Under the nose of a line-following car, this part tells black tape from white paper by reflected infrared light. It hangs from a circuit board 1.6 mm thick whose underside is 14.9 mm above the floor, and it must leave at least 7 mm free below. Its four leads go into 0.8 mm holes: two pairs, 2.54 mm between the holes of a pair across the car, and the pairs 2.8 mm apart along it. From the middle of these holes, a side plate stands 3.1 mm away across the car. Light must not pass straight from the emitter to the receiver, and both must look at the same place across the tape. The car is used indoors, and 16,000 sensors a year are needed.

Emitter and receiver sit one behind the other along the car, 3.3 mm apart, so both look at the same place across the tape. Each lies in its own 2.9 mm well in a black moulded housing. The wall left between the wells blocks the direct path.

The housing is 4.9 mm wide, which clears the side plate by 0.65 mm, and 6.6 mm long. It is 6.5 mm tall, which brings its face to 8.4 mm above the floor. The domed lenses end 0.3 mm behind the face, so a floor seam or a finger rubs the housing and not the optics.

Four 0.45 mm tinned leads match the hole pattern and come 1.3 mm through the board for soldering. Shallow recesses run up the two long sides.

The model, in build123d:

```python
"""Line sensor, drawn upside down: z = 0 is the board's underside, and +z points to the floor."""

from build123d import *

LOW = (Align.CENTER, Align.CENTER, Align.MIN)
HIGH = (Align.CENTER, Align.CENTER, Align.MAX)
SIDES = (1, -1)  # left, right
PITCH = 2.54
LEAD = 0.45
TAIL_L = 2.9
LINE_SENSOR = (4.9, 6.6, 6.5)


def row(count, pitch, along="x"):
    places = [(k - (count - 1) / 2) * pitch for k in range(count)]
    return [(p, 0) if along == "x" else (0, p) for p in places]


LINE_SENSOR_PINS = [(x, y) for y in (-1.4, 1.4) for x, _ in row(2, PITCH)]  # ITR20001


def leads(places, size=(LEAD, LEAD, TAIL_L)):
    """Returns a part's leads, down through the board."""
    with BuildPart(mode=Mode.PRIVATE) as tails:
        with Locations(*places):
            Box(*size, align=HIGH)
    return tails.part


width, length, height = LINE_SENSOR
with BuildPart() as sensor:
    Box(*LINE_SENSOR, align=LOW)
    for y in (-length / 4, length / 4):
        with Locations((0, y, height)):
            Cylinder(1.45, 1.6, align=HIGH, mode=Mode.SUBTRACT)
            with Locations((0, 0, -1.6)):
                Sphere(1.3)  # emitter and receiver
        with Locations(*[(side * width / 2, y * 0.8, 0) for side in SIDES]):
            Box(0.4, 2.1, 4.4, align=LOW, mode=Mode.SUBTRACT)
    add(leads(LINE_SENSOR_PINS))

result = sensor.part
```
